Above the soft sensing strip round a delivery robot's bumper, this visible trim covers one half of the body and comes off together with that half's ABS shell, which measures 660 mm across, 355 mm from the side's middle to the end, with 90 mm corners. Heights are from the shell's lower edge: the strip's top lies at −1 mm and its nose 48 mm out from the shell, and it must be able to give 12 mm before anything hard is touched; six ABS blocks on the shell, 16 mm deep, 48 long and 12 high, have their tops at +17.6, at ±190 mm on the end and at 60 and 230 mm from the middle of each side. The other half meets it at the sides' middle, shoes and bed wheels knock it, and 200 are needed a year.

A long, shallow, curved cover at this number suits vacuum forming, and ABS can be cemented to the ABS blocks. Sheet of 3 mm leaves about 2.4 after forming. It is painted after routing.

The outer face stands 33 mm out from the shell, so the strip can give 15 mm, three more than it must. That face starts almost upright, leaning in by 0.3 mm in 5 to leave the tool. Above it the trim slopes inward to 20 mm out at a height of 20, with the creases rounded at 6 mm, so a shoe slides off.

A flat return at the top runs on inward and stops 9 mm from the shell. It laps each block by 7 mm, which gives 48 × 7 = 336 mm² of cement, six times over.

The trim ends 0.75 mm short of the side's middle. With its twin that makes a 1.5 mm seam, and either half comes away alone.

The part in FreeCAD (millimetres):

```python
"""Upper trim."""

import math

import FreeCAD as App
import Part
from FreeCAD import Vector

BODY_W, BODY_R = 660, 90
BODY_L = 710
SEAM = 1.5
WALL = 2.4  # ABS sheet after forming

BUMPER = 33
# how far the trim stands out from the body's plan, and the height
UPPER_TRIM = [(BUMPER, 0), (BUMPER - 0.3, 5), (20, 20)]
UPPER_TRIM_GAP = 9

BLEND = 6


def inside(rows, wall):
    """The rows of a formed shell's inner face, which is the tool's."""
    normals = [Vector(a[1] - b[1], b[0] - a[0], 0).normalize() for a, b in zip(rows, rows[1:])]
    normals.append(Vector(0, -1, 0))
    steps = [Vector(wall / normals[0].x, 0, 0)]
    steps += [(a + b) * (wall / (1 + a.dot(b))) for a, b in zip(normals, normals[1:])]
    return [(off + s.x, z + s.y) for (off, z), s in zip(rows, steps)]


def section(corners):
    """A face in the XZ plane through corners (x, z, radius), its creases blended."""
    points = [Vector(x, 0, z) for x, z, _ in corners]
    runs = []
    for i, (_, _, radius) in enumerate(corners):
        p = points[i]
        if radius == 0:
            runs.append([p])
            continue
        a = (points[i - 1] - p).normalize()
        b = (points[(i + 1) % len(points)] - p).normalize()
        half = a.getAngle(b) / 2
        reach = radius / math.tan(half)
        middle = p + (a + b).normalize() * (radius / math.sin(half) - radius)
        runs.append([p + a * reach, middle, p + b * reach])

    edges = []
    for i, run in enumerate(runs):
        if len(run) == 3:
            edges.append(Part.Arc(*run).toShape())
        following = runs[(i + 1) % len(runs)]
        edges.append(Part.LineSegment(run[-1], following[0]).toShape())
    return Part.Face(Part.Wire(edges))


def shell(rows, gap, wall=WALL, blend=BLEND):
    """The wall's section, measured from the centre of the plan's corner."""
    outer = [(BODY_R + off, z) for off, z in rows]
    inner = [(BODY_R + off, z) for off, z in inside(rows, wall)]
    corners = [(*outer[0], 0)]
    corners += [(x, z, blend) for x, z in outer[1:]]
    corners += [(BODY_R + gap, outer[-1][1], 0), (BODY_R + gap, inner[-1][1], 0)]
    corners += [(x, z, blend - wall) for x, z in reversed(inner[1:])]
    corners.append((*inner[0], 0))
    return section(corners)


def trim(rows, gap):
    """The half of the trim on the -y side of the seam."""
    x = BODY_W / 2 - BODY_R
    y = BODY_L / 2 - BODY_R
    centre = Vector(x, -y, 0)
    profile = shell(rows, gap)

    side_profile = profile.translated(centre)
    front_profile = profile.rotated(Vector(0, 0, 0), Vector(0, 0, 1), -90).translated(centre)

    side = side_profile.extrude(Vector(0, y - SEAM / 2, 0))
    corner = front_profile.revolve(centre, Vector(0, 0, 1), 90)
    front = front_profile.extrude(Vector(-2 * x, 0, 0))

    mirrored = [s.mirror(Vector(0, 0, 0), Vector(1, 0, 0)) for s in (corner, side)]
    return front.multiFuse([corner, side] + mirrored).removeSplitter()


result = trim(UPPER_TRIM, UPPER_TRIM_GAP)
Part.show(result)
```
